A 12 mm laminate bulkhead in an uncrewed boat carries a lifting bar on one face, and this part spreads the bar's load on the other. Four M12 bolts pass through all three on one upright line, 115, 160, 205 and 250 mm below the deck's top; the hardest lift pulls up on them with 22.4 kN. Cabinets stand 90 mm to either side of that line and a switch begins 290 mm below the deck; twelve are needed a year, for a damp bay.

The bulkhead alone would take 22,400 / 4 = 5.6 kN from each bolt on 12 × 12 mm of hole wall, or 39 MPa. I back it with 15 mm of the same kind of phenolic laminate, bonded on. The bolts then bear on 27 mm, and the pressure falls to 17 MPa.

The plate is 170 × 200 mm, which leaves 5 mm to each cabinet and 7 mm to the switch. If it takes its share by thickness, 12.4 kN, the glue sees about 0.4 MPa over 32,000 mm².

Corners of 40 mm radius avoid a sharp end to the bond. The four 13.5 mm holes follow the bolts. Outline and holes are cut with a carbide router, as a laser would char laminate this thick. Before bonding, the glued face and its place on the bulkhead are sanded dull and degreased, since glue holds poorly on the smooth moulded surface. The cut edges and the holes' walls are sealed with a thin coat of epoxy against the damp, and the holes are kept at 13.5 mm.

CAD program (build123d, mm):

```python
"""Lug doubler. The origin is in the middle of its free face, 183 mm below the deck's top; y runs up, z toward the bulkhead."""

from functools import cache
from build123d import *

DECK = 2155
PANEL = 12
HEAVY = 15
BOND = 0.1  # glue line
AFT_KNEE = 1200
FORE_KNEE = 4420


def facing_fore(x, y=0, z=0):
    return Plane((x, y, z), x_dir=(0, 1, 0), z_dir=(1, 0, 0)).location


def facing_aft(x, y=0, z=0):
    return Plane((x, y, z), x_dir=(0, -1, 0), z_dir=(-1, 0, 0)).location


def spots(places, points, z=0):
    """The points of a hole pattern, on each of the places."""
    return [place * Pos(x, y, z) for place in (places if isinstance(places, list) else [places]) for x, y in points]


BULKHEAD_X = (AFT_KNEE, 2510, 3460, FORE_KNEE - PANEL)
LUG_HOLES = [(0, -115 - 45 * k) for k in range(4)]  # down from the deck
LUG_AT = [facing_fore(BULKHEAD_X[1] + PANEL, 0, DECK), facing_aft(BULKHEAD_X[2], 0, DECK)]
DOUBLER, DOUBLER_DROP = (170, 200, HEAVY), 183  # spreads a lug's load over its bulkhead
DOUBLER_AT = [at * Pos(0, -DOUBLER_DROP, -PANEL - BOND - HEAVY) for at in LUG_AT]
CLEARANCE = {3: 3.4, 4: 4.5, 5: 5.5, 6: 6.6, 8: 9, 10: 11, 12: 13.5, 16: 17.5}


def holes_for(places, d, home=Pos(), depth=None):
    """Holes on the axes of screws and fittings, in a piece that stands at home."""
    with Locations(*[home.inverse() * place for place in places]):
        Hole(d / 2, depth)


def rounded(length, width, radius, at=(0, 0, 0)):
    with BuildSketch(Plane(origin=at)) as sketch:
        RectangleRounded(length, width, radius)
    return sketch.sketch


@cache
def make_lug_doubler():
    with BuildPart() as doubler:
        extrude(rounded(*DOUBLER[:2], 40), DOUBLER[2])
        holes_for(spots(LUG_AT[0], LUG_HOLES), CLEARANCE[12], DOUBLER_AT[0])
    return doubler.part


result = make_lug_doubler()
```
